A drone's rotor arm folds straight down for transport. This piece holds the inner end of the arm tube and forms the moving half of the hinge. Datum: the tube's axis, with x = 0 above the hinge pin and x growing outward.

- Hinge: an 8 mm pin, 20 mm under the axis, in two 10 mm bushes with 1 mm flanges. The fixed root has a slot 34.2 mm wide for them.
- Root: its end face is at x 9.8, its underside 30 mm under the axis. Both serve as stops, for the spread arm and for 90 degrees of fold.
- Tube: carbon, 50 mm across, starting at x 14, with a 4.1 mm hole in each side at x 38 for a lock screw. It must be replaceable and must not turn.
- Latch: a 6 mm cross pin at x 60, 37 mm above the axis, between cheeks 18 mm apart. Its lever turns on a pin at x 0, at the same height. Two 3 mm spring balls press in from the sides at x 50, 36 mm up.
- Power leads pass from root to tube.
- Thrust: 430 N upward at x 570. Latch pull: 1.2 kN.
- 1,600 a year, used outdoors.

Thrust makes 245 N m here. The sleeve's end face at x 10 leans on the root up to 49 mm above the pin, so face and pin each carry about 5 kN. The 32 mm wide tongue has 4 mm of metal above its bore and 5 mm below, which makes 17 MPa. With both flanges it leaves 0.2 mm of play in the slot.

I mill it from a 6061 block in four set-ups, because bore, tongue and catch must agree. The tube sits in a 50.05 mm bore with a wall of about 4 mm. A 2 mm slit underneath and two M4 screws through the ears clamp it, so a broken tube slides out. An M4 lock screw on each side stops it turning.

The catch on top is 14 mm wide. Its face is square to the latch's pull, so the arm's weight can't lift the lever. Its top lifts the cross pin as the arm closes, and small dimples take the spring balls. The heel is 44 mm wide, more than the slot, so folded it lands on the root's underside. A 26 x 20 mm window lets the leads through.

The model, in CadQuery:

```python
"""Arm sleeve."""

from math import atan2, cos, sin, sqrt
import cadquery as cq

SIDES = (1, -1)
CLEAR = {3: 3.4, 4: 4.5, 5: 5.5, 6: 6.6, 8: 8.4}
BOX_H = 60
PIN_PLAY, SPOT, LEAD_IN = 0.04, 0.5, 0.3
HINGE_FACE = 10
PIVOT_Z = -20
TONGUE_W = 32
TONGUE_R = 9
BUSH_D = 10
LATCH_REACH = 60
LATCH_D = 6
MILL_R, SIDE_R = 8.5, 6.5  # inside corners left by the end mills
TUBE_D = 50
TUBE_START = 14
CLAMP_BORE, SLIT_W, SLIT_SAW = 50.05, 2, 63
SLEEVE_R, SLEEVE_END, SLEEVE_LOCK_X, LOCK_LAND = 29, 66, 38, 8
HEEL_W, HEEL_END = 44, 23
EAR_W, EAR_START, EAR_Z, EAR_SCREW_Z, EAR_SCREW_X = 16, 30, -39, -33.5, (44, 59)
SLIT_END = (EAR_SCREW_X[0], 1 - (TUBE_D + SLIT_SAW) / 2)  # where the saw's axis stops
CATCH_W, CATCH_FOOT, CATCH_RAMP, CATCH_TOP = 14, 34, 50, 41
CATCH_FACE = LATCH_REACH - (LATCH_D - PIN_PLAY) / 2  # square to the line of both latch pins, so the arm's weight can't lift the lever
DETENT_X = 50
DETENT_Z = 36
DETENT_SEAT = 2.4
SLEEVE_WINDOW, SLEEVE_WINDOW_Z = (26, 20, 7), 6  # cable way, lined with a grommet: width, height, radius


def mill_corner(w):
    """Height of the mill's axis, and where it touches the round, beside a rib of width w."""
    y = w / 2 + MILL_R
    z = sqrt((SLEEVE_R + MILL_R) ** 2 - y**2)
    scale = SLEEVE_R / (SLEEVE_R + MILL_R)
    return z, (y * scale, z * scale)


def sleeve_section(keel, start, end):
    keel_z, (keel_y, keel_touch) = mill_corner(keel)
    catch_z, catch_touch = mill_corner(CATCH_W)
    angle = 2 * atan2(LOCK_LAND / 2, SLEEVE_R)
    y, z = SLEEVE_R * cos(angle), SLEEVE_R * sin(angle)
    return (
        cq.Workplane("YZ", origin=(start, 0, 0))
        .moveTo(0, EAR_Z)
        .lineTo(keel / 2, EAR_Z)
        .lineTo(keel / 2, -keel_z)
        .tangentArcPoint((keel_y, -keel_touch), relative=False)
        .tangentArcPoint((y, -z), relative=False)
        .lineTo(SLEEVE_R, -LOCK_LAND / 2)  # flats under the lock screws
        .lineTo(SLEEVE_R, LOCK_LAND / 2)
        .lineTo(y, z)
        .tangentArcPoint(catch_touch, relative=False)
        .tangentArcPoint((CATCH_W / 2, catch_z), relative=False)
        .lineTo(CATCH_W / 2, CATCH_TOP)
        .lineTo(0, CATCH_TOP)
        .mirrorY()
        .extrude(end - start)
    )


def drill(y, points, d, depth):
    """Round cutters from the plane at y, toward -Y (toward +Y if depth is negative)."""
    return cq.Workplane("XZ", origin=(0, y, 0)).pushPoints(points).circle(d / 2).extrude(depth)


def lead_in(at, way, d, depth):
    return cq.Solid.makeCone(d / 2 + depth, d / 2 - depth, 2 * depth, cq.Vector(*at), cq.Vector(*way))


heel, nose = -BOX_H / 2, -TONGUE_R
width, height, corner = SLEEVE_WINDOW

# side view: x, z, corner radius
profile = [
    (nose, heel, TONGUE_R),
    (EAR_START, heel, SIDE_R),
    (EAR_START, EAR_Z, 2),
    (SLEEVE_END, EAR_Z, 0),
    (SLEEVE_END, SLEEVE_R, 0),
    (CATCH_FACE, SLEEVE_R, SIDE_R),
    (CATCH_FACE, CATCH_TOP, 1.5),
    (CATCH_RAMP, CATCH_TOP, 3),
    (CATCH_FOOT, SLEEVE_R, SIDE_R),
    (HINGE_FACE, SLEEVE_R, 0),
    (HINGE_FACE, PIVOT_Z + TONGUE_R, SIDE_R),
    (nose, PIVOT_Z + TONGUE_R, TONGUE_R),
]
side = cq.Workplane("XZ").polyline([(x, z) for x, z, _ in profile]).close().extrude(BOX_H / 2, both=True)
for x, z, radius in profile:
    if radius:
        side = side.edges(cq.selectors.NearestToPointSelector((x, 0, z))).fillet(radius)

tongue = (
    cq.Workplane("XY")
    .box(HINGE_FACE - nose, TONGUE_W, -heel, centered=(False, True, False))
    .translate((nose, 0, heel))
)
sleeve = (
    sleeve_section(HEEL_W, HINGE_FACE, HEEL_END)
    .union(sleeve_section(EAR_W, HEEL_END, SLEEVE_END))
    .union(tongue)
    .intersect(side)
)

# tube bore, cable way and clamping slit
bore = cq.Workplane("YZ", origin=(TUBE_START, 0, 0)).circle(CLAMP_BORE / 2).extrude(SLEEVE_END)
window = (
    cq.Workplane("XY")
    .box(TUBE_START - HINGE_FACE, width, height, centered=(False, True, True))
    .edges("|X")
    .fillet(corner)
    .translate((HINGE_FACE, 0, SLEEVE_WINDOW_Z))
)
slit = (
    cq.Workplane("XZ")
    .center(SLIT_END[0] + SLIT_SAW / 2, SLIT_END[1])
    .slot2D(2 * SLIT_SAW, SLIT_SAW)
    .extrude(SLIT_W / 2, both=True)
)
sleeve = sleeve.cut(bore).cut(window).cut(slit)

# hinge bushes and the tube's lead-in
sleeve = sleeve.cut(drill(TONGUE_W / 2, [(0, PIVOT_Z)], BUSH_D, TONGUE_W))
sleeve = sleeve.cut(lead_in((SLEEVE_END, 0, 0), (-1, 0, 0), CLAMP_BORE, 2 * LEAD_IN))
for s in SIDES:
    sleeve = sleeve.cut(lead_in((0, s * TONGUE_W / 2, PIVOT_Z), (0, -s, 0), BUSH_D, LEAD_IN))

# clamp screws: head seat, clearance, thread
ear_screws = [(x, EAR_SCREW_Z) for x in EAR_SCREW_X]
sleeve = (
    sleeve.cut(drill(EAR_W / 2 + 5, ear_screws, 8, 5 + SPOT))
    .cut(drill(EAR_W / 2, ear_screws, CLEAR[4], EAR_W / 2))
    .cut(drill(0, ear_screws, 4, EAR_W / 2 + 1))
)

# lock screws and detent seats
for s in SIDES:
    sleeve = sleeve.cut(drill(s * SLEEVE_R, [(SLEEVE_LOCK_X, 0)], 4, s * 4.5))
    sleeve = sleeve.cut(drill(s * CATCH_W / 2, [(DETENT_X, DETENT_Z)], DETENT_SEAT, s * 1.5))

result = sleeve
```
